Two upright plates, 140 mm apart, form the spine of a treatment robot's cart; one design serves both sides, 600 a year. From the floor under the shoulder (y back, z up), each joins a base at z 120, a web at y −15, an arm plate from (−27, 828) to (118, 896), a shelf at z 800 to y 322, and a crossbar at y 310–322, z 754–800, and carries 230 N and 107 N m from the arm, and through the crossbar 500 N down on the handle, whose grip is at y 437. M4 patterns, y×z about their centres: two supplies with threads, 50×150 at (100, 300) and (100, 535); cased units with plain flange holes, 180×276 at (150, 310), 180×216 at (150, 535), 44×106 at (240, 540), 44×126 at (240, 260), 80×106 at (100, 300) and (100, 535); earth at (290, 420); cables cross at y 75–225, z 695–740.

The plate has to tie five neighbours together and be a mounting wall for the electrics. I laser-cut it from 5 mm S235, which welds well. Tipped sideways, the arm loads each plate with about 107 / 0.145 = 740 N, roughly 1 MPa at the window. The handle asks more: half its 500 N acts 160 mm behind the middle of the 65 mm strip at the back of the window, which makes 250 × 0.16 = 40 N m. If that strip took it all, it would bend at 40,000 / (5 × 65² / 6) = 11 MPa, or 12 MPa with the direct load, against a yield of 235 MPa, so strength doesn't set the thickness. Five millimetres gives an M4 thread seven turns.

The outline follows the neighbours: a flat foot, a top edge slanted at 25° for the arm plate, a level ledge for the shelf, and a 12 × 46 mm notch that locates the crossbar for welding. A 190 × 90 mm window with 25 mm corners passes the cables and leaves at least 65 mm of plate in front of it and behind it.

Every plate gets all the holes: eight plain ones for the supplies, whose screws come through from the far face, and 25 tapped M4. Some stay empty, but left and right are then the same piece.

The part in FreeCAD (millimetres):

```python
"""Side plate, drawn lying flat: x and y here are the cart's y and z, from the floor under the shoulder."""

import FreeCAD as App
import Part
from FreeCAD import Vector

CLEAR = {2: 2.4, 2.5: 2.9, 3: 3.4, 4: 4.5, 5: 5.5, 6: 6.6, 8: 9}
SHOULDER_HEIGHT = 960  # J2 above the floor
LEAN = 25  # J1 leans towards the client
POSE = (0, -66.3, -41.2, 102, 92.5)
FOOT_Z = -96
HANDLE_Z = 777
HANDLE_BAR = 12
FLOOR_Z = 100
FLOOR = 20
FRAME_SHEET = 5
FRAME_FRONT = -90
FRAME_BACK = 322
TOP_PLATE = (180, 170, 12)
SHELF_Z = 800
FRAME_WINDOW_AT, FRAME_WINDOW = (150, 720), (190, 90, 25)
EARTH_AT = (290, 420)


class DriveSupply:  # 48 V
    at, holes, thread = (100, 300), (75, 25), 4


class LogicSupply:  # 24 V
    at, holes, thread = (100, 535), (75, 25), 4


class Computer:
    at, holes = (150, 310), (138, 90)


class Generator:
    at, holes = (150, 535), (108, 90)


class SafetyRelay:
    at, holes = (240, 540), (53, 22)


class Shunt:  # takes what the motors give back as they brake
    at, holes = (240, 260), (63, 22)


class FuseBlock:
    at, holes = (100, 535), (53, 40)


class Battery:  # opens the brakes when the power is off
    at, holes = (100, 300), (53, 40)


CASED = (Computer, Generator, SafetyRelay, Shunt, FuseBlock, Battery)


def corners(x, y):
    return [(a * x, b * y) for a in (-1, 1) for b in (-1, 1)]


J1 = App.Placement(Vector(0, 0, SHOULDER_HEIGHT), App.Rotation(Vector(1, 0, 0), LEAN))
OUT1 = J1 * App.Placement(Vector(0, 0, 0), App.Rotation(Vector(0, 0, 1), 90 + POSE[0]))

HANDLE_BAR_HIGH = 2 * (SHELF_Z - HANDLE_Z)
TOP_PLATE_AT = OUT1 * App.Placement(Vector(0, 0, FOOT_Z - TOP_PLATE[2]), App.Rotation())
FRAME_TOP = [TOP_PLATE_AT.multVec(Vector(end * (TOP_PLATE[0] / 2 - 10), 0, 0)) for end in (-1, 1)]  # the side plates' slanted edge


def unit_holes(unit):
    """A unit's screws on a side plate, as (y, z)."""
    return [(unit.at[0] + y, unit.at[1] + z) for z, y in corners(*unit.holes)]


def side_plate_holes():
    """Both side plates are cut alike. Plain holes, and tapped ones: diameter and places."""
    plain = [(CLEAR[unit.thread], unit_holes(unit)) for unit in (DriveSupply, LogicSupply)]
    return plain, [(4, [at for unit in CASED for at in unit_holes(unit)] + [EARTH_AT])]


def upright_edges(shape):
    return [e for e in shape.Edges if e.BoundBox.ZLength > FRAME_SHEET / 2]


def side_plate_blank():
    bottom, (front, back) = FLOOR_Z + FLOOR, FRAME_TOP
    notch = (FRAME_BACK, SHELF_Z - HANDLE_BAR_HIGH), (FRAME_BACK - HANDLE_BAR, SHELF_Z - HANDLE_BAR_HIGH), (FRAME_BACK - HANDLE_BAR, SHELF_Z)
    inner = (back.y + 60, SHELF_Z)
    points = [(FRAME_FRONT, bottom), (FRAME_BACK, bottom), *notch, inner, (back.y, back.z), (front.y, front.z)]
    outline = Part.makePolygon([Vector(x, y, 0) for x, y in points + points[:1]])
    blank = Part.Face(outline).extrude(Vector(0, 0, FRAME_SHEET))
    middle = Vector(*inner, FRAME_SHEET / 2)
    blank = blank.makeFillet(20, [e for e in upright_edges(blank) if e.CenterOfMass.distanceToPoint(middle) < 0.01])

    (x, y), (width, height, radius) = FRAME_WINDOW_AT, FRAME_WINDOW
    window = Part.makeBox(width, height, FRAME_SHEET, Vector(x - width / 2, y - height / 2, 0))
    window = window.makeFillet(radius, [e for e in window.Edges if e.BoundBox.ZLength > FRAME_SHEET / 2])
    return blank.cut(window)


drills = [
    Part.makeCylinder(d / 2, FRAME_SHEET + 2, Vector(*at, -1))
    for d, places in sum(side_plate_holes(), [])
    for at in places
]
plate = side_plate_blank().cut(drills)

result = plate
Part.show(result)
```
